- This part carries a solenoid latch inside an incubator chamber. The latch stops the fold-down door at 45° until the shaking table stands still.
- Datum: the door's hinge axis; distances run rearward and up from it.
- Support: a stainless upright, 12 mm wide, with its rear face 32 mm behind the axis. It reaches from 25 mm below the axis to 215 mm above.
- The latch lies on a vertical plane 2 mm outboard of the upright's inner side. Its two M5 screws come from the chamber side at (128.0, 119.5) and (157.7, 89.8) mm. Its foot, 56 × 20 mm, lies along the line of the screws, under a 44 × 28 mm body.
- The chamber wall is 11 mm outboard of that plane.
- Load: a 150 N lean at 443 mm gives 66 Nm. At the bolt's 145 mm radius that is 460 N, square to the bolt and 25.5 mm inboard of the latch's plane.
- 4 to 65 °C, damp, wiped with 70% ethanol. 1,200 a year.

The latch has to sit well behind the only solid support, with almost no room at its back. A flat plate standing out from the upright does this: 304 bar, 142 × 60 × 5 mm, sawn, then welded on by its 60 mm end.

- **Outline:** the latch's foot lies at 45° and takes up 54 mm of height. The 60 mm plate backs all of it with 3 mm to spare above and below.
- **Threads:** the wall is 6 mm behind the plate, which leaves hardly any room for a spanner to hold a nut. The two holes are tapped M5; 5 mm of steel gives six turns.
- **Strength:** the bolt's force splits into 325 N forward and 325 N up. It acts 28 mm from the plate's mid-plane, so the forward part bends the plate sideways: 325 × 28 / 250 mm³ = 36 MPa at the weld. Bending in the plate's own plane adds about 7 MPa. The upward part also twists the plate: 325 × 28 / 500 mm³ = 18 MPa in shear.

The plate is passivated after welding.

The model, in CadQuery:

```python
"""Catch plate. X = 0 is the incubator's middle, Y runs rearward and Z up; the hinge axis lies at Y = -9, Z = 85."""

from math import cos, radians, sin
import cadquery as cq

SIDES = (-1, 1)
SKIN = 1
FRAME_T = 2
FRAME_Y = SKIN + FRAME_T
HINGE_Y = -9
HINGE_Z = 85
JAMB_Y = FRAME_Y + 20
CATCH_ANGLE = 45
CATCH_R = 175
CATCH_BOLT = (35, 10, 8)
CATCH_EARS = 21
CATCH_X, CATCH_PLATE_T, CATCH_PLATE_Y, CATCH_PLATE_Z = -481, 5, 165, (160, 220)
CATCH_WAY = (0, cos(radians(CATCH_ANGLE)), sin(radians(CATCH_ANGLE)))
CATCH_AT = cq.Plane((CATCH_X, HINGE_Y, HINGE_Z), CATCH_WAY, (1, 0, 0))

plate = cq.Workplane("XY", origin=(CATCH_X - CATCH_PLATE_T, JAMB_Y, CATCH_PLATE_Z[0])).box(
    CATCH_PLATE_T,
    CATCH_PLATE_Y - JAMB_Y,
    CATCH_PLATE_Z[1] - CATCH_PLATE_Z[0],
    centered=False,
)

holes = (
    cq.Workplane(CATCH_AT)
    .center(CATCH_R, HINGE_Y - JAMB_Y + CATCH_BOLT[1] / 2)
    .pushPoints([(0, s * CATCH_EARS) for s in SIDES])
    .circle(5 / 2)
    .extrude(-2 * CATCH_PLATE_T)
)

result = plate.cut(holes)
```
